The common base of a station that cuts contacts from a strip and pushes them into a housing.

Datum is the housing's centre; x points away from it, y along the strip. Sizes are in mm.
- A dial's rim turns past at x = 12, level with the part.
- Two stands carry it from below: M8 at x = 130 and 154, y = ±42, and a 6 mm dowel at (169, -42).
- On top: a strip guide at x = 13.5 to 56, y = -48 to 175, on M6 at (25, 60) and (25, 140), with 4 mm pins at (47, ±28).
- A pusher slide on M5 at x = 137 and 175, y = 0.
- A feed slide on M5 at x = 80, y = 97.9 and 135.9.
- A shear bridge on M8 at (96, ±40).
- Scrap falls through a 30 mm tube at (35.5, 1).
- Shearing: 440 N, down at x = 33 and up at the bridge.
- It must turn slightly to aim at the housing.
- 20 yearly.

All the tools must stay in line with each other, so they share one flat plate. I take 15 mm ground aluminium tooling plate and mill only the outline and holes. The outline is an L: one leg runs out under the pusher slide to x = 195, the other along the strip to y = 175. The near edge is at 13.5 mm, 1.5 mm off the dial.

Shearing bends the plate between die and bridge with 440 x 63 = 27.7 N m. Counting only 110 mm of width less the two bridge holes, that is 27,700 / (92 x 15² / 6) = 8 N/mm². The die sinks about 0.02 mm.

There is only one dowel hole for the stands. The plate swings about it, and the 9 mm holes for the M8 screws allow nearly 0.9 mm at the housing's end. The strip guide locates on pins in the two reamed 4 mm holes. The scrap hole is 32 mm, 1 mm clear of the tube all round.

The model, in FreeCAD:

```python
"""Inserter bed. From precision-ground tooling plate. Shims under it set its height to a housing, and it swings about one dowel to set it sideways.
x and y start at the housing's centre; z = 0 is the plate's top face."""

import FreeCAD as App
import Part
from FreeCAD import Vector

DOWN = Vector(0, 0, -1)
CLEAR = {3: 3.4, 4: 4.5, 5: 5.5, 6: 6.6, 8: 9, 10: 11, 12: 13.5, 16: 17}
WAYS = 4
WAY_PITCH = 5
STAND_T = 20
STAND_SCREWS = (-12, 12)
STAND_DOWELS = [(-27, 0), (27, 0)]
SLIDES = {"Short": (12, 20), "Feed": (12, 22), "Lift": (12, 45), "Insert": (16, 30), "Shear": (25, 10)}  # bore, stroke
TABLE_ROWS = (12, 36)
BED_T = 15
BED_STANDS = [(142, -42), (142, 42)]
GUIDE_X = (13.5, 56)
GUIDE_END = 175
DIE_DOWELS = [(47, -28), (47, 28)]
GUIDE_SCREWS = [(25, 60), (25, 140)]
PILOT_D = 2.2
CUT_Y = 11
DIE_DOWEL_D = 4
INSERT_X = 100
BRIDGE_X = 86
BRIDGE_SCREWS = (-40, 40)
SCRAP_AT = (35.5, 1)
SCRAP_TUBE = (30, 1.5)
PAWL_D = 2
FEED_OVERRUN = 0.3
PAWL_SETBACK = round(FEED_OVERRUN - (PILOT_D - PAWL_D) / 2, 1)  # how far the feed's pawl stands behind the strip's pilot holes
FEED_PAWL_Y = CUT_Y + 30 * WAY_PITCH + PAWL_SETBACK
FEED = WAYS * WAY_PITCH + FEED_OVERRUN  # four pitches of the strip, and a little over
FEED_AT = (80, FEED_PAWL_Y + sum(TABLE_ROWS) / 2 - FEED)


def level(points, z, about=(0, 0)):
    return [(p[0] + about[0], p[1] + about[1], z) for p in points]


def prism(points, length, z=0, corner=0):
    outline = Part.makePolygon([Vector(*p) for p in level(points + points[:1], z)])
    solid = Part.Face(outline).extrude(Vector(0, 0, length))
    if corner:
        solid = solid.makeFillet(corner, [e for e in solid.Edges if e.BoundBox.ZLength > length / 2])
    return solid


def drill(shape, d, depth, points):
    """Plain holes."""
    return shape.cut([Part.makeCylinder(d / 2, depth, Vector(*p), DOWN) for p in points])


def slide_length(kind):
    return SLIDES[kind][1] + 60


def slide_screws(kind):
    """The two M5 holes under a slide, back from its front."""
    return [slide_length(kind) - 53, slide_length(kind) - 15]


part = prism([(GUIDE_X[0], -55), (195, -55), (195, 55), (105, 55), (105, GUIDE_END), (GUIDE_X[0], GUIDE_END)], BED_T, -BED_T, 8)
part = drill(part, CLEAR[8], BED_T, [(x + s, y, 0) for x, y in BED_STANDS for s in STAND_SCREWS])
part = drill(part, CLEAR[8], BED_T, [(BRIDGE_X + STAND_T / 2, y, 0) for y in BRIDGE_SCREWS])
part = drill(part, CLEAR[6], BED_T, level(GUIDE_SCREWS, 0))
part = drill(part, CLEAR[5], BED_T, [(INSERT_X + x, 0, 0) for x in slide_screws("Insert")] + [(FEED_AT[0], FEED_AT[1] - y, 0) for y in slide_screws("Feed")])
part = drill(part, SCRAP_TUBE[0] + 2, BED_T, level([SCRAP_AT], 0))
part = drill(part, 6, BED_T, level(BED_STANDS[:1], 0, STAND_DOWELS[1]))  # reamed
part = drill(part, DIE_DOWEL_D, BED_T, level(DIE_DOWELS, 0))  # reamed

result = part
Part.show(result)
```
